- Joins the forearm tube of a six-axis robot arm to its elbow casting. Two leads with their plugs pass through; keep 50 mm free inside.
- Datum: z runs along the forearm from the floor of the elbow's socket.
- Elbow socket: 91 H7 bore, 11 mm deep, 98 mm outside. The joint is glued and screwed: eight M4 x 10 countersunk screws come in radially at z 5.5, at 22.5° and every 45°, with their heads 0.2 mm below the 98 mm surface.
- A rubber ring, 2.1 mm thick, lies round the socket and needs a stop at z 11.
- Forearm tube: drawn 6061, 74 mm outside, 64 mm bore, counterbored to 65 mm for 4.5 mm. It starts at z 60, and the joint is permanent.
- Bending: 150 N m. Coolant splashes.
- 5,000 a year.

The part has to widen from 74 to 102 mm within a short length. Turned from bar it would be mostly chips, so I forge it in 6061-T6, which welds to the tube, and turn it.

A 90.94 mm spigot enters the socket, with 0.06 mm on the diameter left for the glue, and stops 0.3 mm above its floor, so the 102 mm collar seats on the rim and also stops the rubber ring. The spigot's wall is 7 mm: the M4 screws get 6.7 mm of thread and end just short of the bore.

At the other end a 4 mm long spigot of 64.94 mm centres the tube and backs a laser weld. The seam, 74 mm over 65 mm, sees about 9 MPa at 150 N m, low enough for metal softened by welding. The bore narrows from 77 to 62 mm and leaves the plugs their room. The eight screw holes are drilled after welding, so that they line up with those at the tube's far end.

The part in CadQuery (millimetres):

```python
"""Forearm flare."""

import cadquery as cq

BOND = 0.06
LEAD_IN = 0.5
EDGE = 0.3
FORE_JOIN_D = 91
FORE_JOIN_LENGTH = 11
FORE_JOIN_SEAT = 11
FORE_JOIN_ANGLES = [22.5 + 45 * k for k in range(8)]
FORE_R = 37
FORE_BORE = 32
FORE_FLARE_R = 51
FORE_NECK = 60
WELD_SPIGOT = 4
WELD_STEP = 0.5
WELD_BACKING = 1.5


def weld_spigot(r, bore, z):
    """The end of a flare's neck, from its outside to its bore. The spigot centres the tube and backs the weld."""
    seat = bore + WELD_STEP
    outer, inner, top = seat - BOND / 2, seat - WELD_BACKING, z + WELD_SPIGOT
    return [(r, z), (outer, z), (outer, top - LEAD_IN), (outer - LEAD_IN, top), (inner + EDGE, top), (inner, top - EDGE)]


def forearm_flare_profile():
    spigot, a = (FORE_JOIN_D - BOND) / 2, FORE_JOIN_LENGTH
    neck = weld_spigot(FORE_R, FORE_BORE, FORE_NECK)
    return [(38.5, 1.3), (39.5, 0.3), (spigot - LEAD_IN, 0.3), (spigot, 0.3 + LEAD_IN), (spigot, a),
            (FORE_FLARE_R - EDGE, a), (FORE_FLARE_R, a + EDGE), (FORE_FLARE_R, a + collar), (FORE_R, a + flare_length),
            *neck, (neck[-1][0], 30), (38.5, 20)]


def circles_at(z):
    return lambda e: e.geomType() == "CIRCLE" and abs(e.Center().z - z) < 0.01


collar, flare_length = 7, 25

flare = (
    cq.Workplane("XZ")
    .polyline(forearm_flare_profile())
    .close()
    .revolve(360, (0, 0), (0, 1))
)
flare = flare.edges().filter(circles_at(FORE_JOIN_LENGTH + collar)).fillet(5)
flare = flare.edges().filter(circles_at(FORE_JOIN_LENGTH + flare_length)).fillet(15)

spigot_hole = (
    cq.Workplane("YZ", origin=(FORE_JOIN_D / 2, 0, FORE_JOIN_LENGTH - FORE_JOIN_SEAT / 2))
    .circle(4 / 2)
    .extrude(-9)
)
for angle in FORE_JOIN_ANGLES:
    flare = flare.cut(spigot_hole.rotate((0, 0, 0), (0, 0, 1), angle))

result = flare
```
